Stand for four 1.5 ml microtubes on a pipetting robot's deck.

- Datum: deck surface, and the midpoint between two locating pins.
- Pins: 4 mm across, standing 4 mm out of the deck, 82 mm apart. The block lifts off them by hand for cleaning.
- Tubes: 10.8 mm across, 40 mm long. The lowest 18 mm taper to 3.6 mm. A lip of 12.8 mm and a hinged lid sit at the top.
- Tube places: in line with the pins, at 10 and 30 mm either side of the middle.
- A pipette tip goes down to 3 mm above each tube's bottom end, so the cone must sit centred.
- The user wants to see how much liquid is left.
- Drips, mild detergent.
- 20 a year.

Centring matters most at the bottom, where the tip has least room. Each tube therefore stands with its cone in a 5.5 mm hole in the lower plate, and an 11 mm hole in the upper plate keeps it upright. The cone settles itself, whatever play the upper hole has.

I mill the block from solid acrylic, which stands drips and detergent. It is 92 x 29 mm and 27 mm high, so the tube's lip stays almost 13 mm above it and fingers can get hold of lip and lid.

A window 76 x 13 mm goes right through from side to side. It shows the cones down to their lowest 5 mm, where about 25 µl stay hidden in the lower plate, and lets the block be rinsed. What remains is two plates of 7 mm and two ends of 8 mm.

The pins enter these ends in 4.1 mm holes, 5 mm deep, so the block rests on the deck and not on the pins.

The part in CadQuery (millimetres):

```python
"""Tube block."""

import cadquery as cq


def pair(x, y):
    return [(x, -y), (x, y)]


LEAD = 0.3  # lead-in chamfer of the upper tube holes and the pin holes
DECK_T = 6
BLOCK_W = 29
BLOCK_L = 92
BLOCK_H = 27
BLOCK_PLATE = 7
BLOCK_END = 8
BLOCK_PIN_D, BLOCK_PIN_L, BLOCK_PINS = 4, 10, pair(0, 41)  # the block drops over two pins in the deck
VIAL_D = 10.8
VIAL_PITCH = 20
VIAL_SEAT_D = 5.5  # centres the tube's cone in the block's lower plate
VIAL_SPOTS = [(0, (k - 1.5) * VIAL_PITCH) for k in range(4)]

window = (
    cq.Workplane("YZ", origin=(0, 0, BLOCK_H / 2))
    .rect(BLOCK_L - 2 * BLOCK_END, BLOCK_H - 2 * BLOCK_PLATE)
    .extrude(BLOCK_W, both=True)
    .edges("|X")
    .fillet(5.5)
)

block = (
    cq.Workplane("XY")
    .box(BLOCK_W, BLOCK_L, BLOCK_H, centered=(True, True, False))
    .cut(window)
)

# upper tube holes
block = (
    block.faces(">Z")
    .workplane(origin=(0, 0, BLOCK_H))
    .pushPoints(VIAL_SPOTS)
    .hole(VIAL_D + 0.2, BLOCK_H / 2)
    .faces(">Z")
    .edges("%CIRCLE")
    .chamfer(LEAD)
)

# pin holes
block = (
    block.faces("<Z")
    .workplane(origin=(0, 0, 0))
    .pushPoints(BLOCK_PINS)
    .hole(BLOCK_PIN_D + 0.1, BLOCK_PIN_L - DECK_T + 1)
    .faces("<Z")
    .edges("%CIRCLE")
    .chamfer(LEAD)
)

# tube seats
block = (
    block.faces("<Z")
    .workplane(origin=(0, 0, 0))
    .pushPoints(VIAL_SPOTS)
    .hole(VIAL_SEAT_D, BLOCK_PLATE)
)

result = block
```
